In a vacuum glass lifter, a carrier swings through 90° on a fixed 25 mm pin between two arm plates whose inner faces are 164 mm apart. This tube is the carrier's bearing housing: it crosses a 100 mm wide, 60 mm deep box post, centred between the plates, turns with it, and holds a flanged bush, 25 x 28 x 16.5 mm with a 1.5 mm flange, at each end. A hub begins 27 mm below the pin's axis. The joint carries 3.8 kN across the pin, and a sheet gripped off centre adds 200 N·m sideways. Yearly need: 300.

The bushes should sit as far apart as the arm allows, because the 200 N·m sideways is carried by their spacing. The tube is 159.8 mm long; with both flanges that leaves 0.6 mm of play at each plate. The bushes' middles are then about 145 mm apart, and the worse one sees 1.9 + 1.4 = 3.3 kN, or 9 MPa on 25 x 15 mm, which is light for a lined bronze bush.

It is turned from S355 bar to 39.8 mm outside, which clears the hub by 7 mm and leaves 5.9 mm of wall round the 28 mm seats. The 26 mm bore between them stays clear of the pin.

The welds at the post lie only 14 mm from the seats and would pull them out of line. The lathe therefore leaves stock, and both seats are bored in line, 16 mm deep, after welding.

CAD program (FreeCAD, mm):

```python
"""Pivot tube."""

import FreeCAD as App
import Part
from FreeCAD import Vector

FIT = 0.2  # play of plates and tubes that are fitted up for welding
ARM_W = 180
PLATE_T = 8
ARM_IN = ARM_W / 2 - PLATE_T
PIVOT_D = 25
PIVOT_TUBE_D, BIG_BUSH_OD, BIG_BUSH_L, BIG_BUSH_FLANGE = 40, 28, 16.5, 1.5
PIVOT_TUBE_L, PIVOT_TUBE_BORE = 2 * (ARM_IN - BIG_BUSH_FLANGE - 0.6), PIVOT_D + 1
PIVOT_SEAT_L = BIG_BUSH_L - BIG_BUSH_FLANGE + 1  # both seats are bored in line on the welded carrier

tube = Part.makeCylinder((PIVOT_TUBE_D - FIT) / 2, PIVOT_TUBE_L)
tube = tube.cut(Part.makeCylinder(PIVOT_TUBE_BORE / 2, PIVOT_TUBE_L))
for z in (PIVOT_TUBE_L - PIVOT_SEAT_L, 0):
    tube = tube.cut(Part.makeCylinder(BIG_BUSH_OD / 2, PIVOT_SEAT_L, Vector(0, 0, z)))
ends = [e for e in tube.Edges
        if min(abs(e.CenterOfMass.z), abs(e.CenterOfMass.z - PIVOT_TUBE_L)) < 0.001]
tube = tube.makeChamfer(0.5, ends)

result = tube
Part.show(result)
```
